A servo motor drives a handling axis through this pinion. The mating gear is fixed: module 1, straight teeth, 20 degrees. The pinion needs 36 teeth, a little backlash and 20 mm of face.

Datum is the shaft's shoulder, 17 mm across, with "ahead" toward the shaft's end. The teeth lie 7 to 27 ahead. The seat is 14.012 mm, with a key 5 wide whose top is 9 mm from the axis. A washer 26 mm across presses on the front. The motor's fixed front face is 1 mm behind the shoulder.

Torque is 3 N m lasting and 12 N m at peak, in oil, at up to 3000 rpm. The plant's fitters must be able to pull the pinion off with a standard two-claw puller. 500 are needed each year.

Peak torque puts 12 / 0.018 = 667 N on the teeth. Over 20 mm of module 1 that is roughly 90 MPa at the root, so strength is ample and wear matters more. Hence 16MnCr5, hobbed and case-hardened, with the bore ground afterwards.

The tip diameter is 38 mm, and each tooth is thinned by 0.06 mm for backlash.

Behind the teeth a hub, 24 mm across and 7 long, reaches the shaft's shoulder. It leaves 8 mm to the motor's face and a ledge of about 4.7 mm below the tooth roots, where a puller's claws can hold. A 1 mm radius joins hub and teeth.

The 14 mm bore grips the seat lightly. A broached keyway runs right through, 2.3 mm deep, which clears the key's top by 0.3 and leaves 2.7 mm of hub over it.

The part in FreeCAD (millimetres):

```python
"""Pinion. z = 0 is its front face, 27 ahead of the shaft's shoulder, and z points back to the shoulder."""

import math
import FreeCAD as App
import Part
from FreeCAD import Vector

EDGE = 0.4  # broken edges and the mouths of holes
SHAFT_END_D = 14
KEY_GRIP = 0.02
KEY_W = 5
KEY_IN_HUB = 2.3
MODULE, TEETH, PRESSURE_ANGLE = 1, 36, 20
BACKLASH = 0.06
PINION_D = MODULE * (TEETH + 2)
PINION_W, PINION_HUB_L = 20, 7  # 8 lies between the teeth and the motor's front face, for a puller's claws
PINION_HUB_D, PINION_HUB_R = 24, 1
PINION_L = PINION_W + PINION_HUB_L


def polar(radius, angle):
    return Vector(radius * math.cos(math.radians(angle)), radius * math.sin(math.radians(angle)), 0)


def revolved(points):
    """A round piece, from the (radius, z) points of its half section."""
    outline = Part.makePolygon([Vector(r, 0, z) for r, z in points + points[:1]])
    return Part.Face(outline).revolve(Vector(0, 0, 0), Vector(0, 0, 1), 360)


def spline(points):
    curve = Part.BSplineCurve()
    curve.interpolate(points)
    return curve.toShape()


def tooth_flank():
    """(radius, half the tooth's angle) from the root to the tip of an involute tooth."""
    pitch, alpha = MODULE * TEETH / 2, math.radians(PRESSURE_ANGLE)
    base, involute = pitch * math.cos(alpha), lambda a: math.tan(a) - a
    half = (math.pi * MODULE / 2 - BACKLASH) / (2 * pitch) + involute(alpha)
    return [(r, math.degrees(half - involute(math.acos(min(base / r, 1))))) for r in (pitch - 1.25 * MODULE, pitch - 0.6 * MODULE, pitch, pitch + MODULE)]


flank, tip, bore, hub = tooth_flank(), PINION_D / 2, SHAFT_END_D / 2, PINION_HUB_D / 2
root = flank[0][0]
teeth = []
for k in range(TEETH):
    middle = k * 360 / TEETH
    rising, falling = [polar(r, middle - a) for r, a in flank], [polar(r, middle + a) for r, a in flank]
    teeth.append(spline(rising))
    teeth.append(Part.Arc(rising[-1], polar(tip, middle), falling[-1]).toShape())
    teeth.append(spline(falling[::-1]))
    teeth.append(Part.Arc(falling[0], polar(root, middle + 180 / TEETH), polar(root, middle + 360 / TEETH - flank[0][1])).toShape())

pinion = Part.Face(Part.Wire(teeth)).extrude(Vector(0, 0, PINION_W))
pinion = pinion.fuse(revolved([(0, PINION_W), (hub, PINION_W), (hub, PINION_L - EDGE), (hub - EDGE, PINION_L), (0, PINION_L)]))
hub_foot = [
    e for e in pinion.Edges
    if isinstance(e.Curve, Part.Circle) and abs(e.Curve.Radius - hub) < 0.01 and abs(e.CenterOfMass.z - PINION_W) < 0.01
]
pinion = pinion.makeFillet(PINION_HUB_R, hub_foot)
pinion = pinion.cut(revolved([(0, 0), (bore + EDGE, 0), (bore, EDGE), (bore, PINION_L - EDGE), (bore + EDGE, PINION_L), (0, PINION_L)]))
key_w = KEY_W - KEY_GRIP
pinion = pinion.cut(Part.makeBox(bore + KEY_IN_HUB, key_w, PINION_L, Vector(0, -key_w / 2, 0)))

result = pinion
Part.show(result)
```
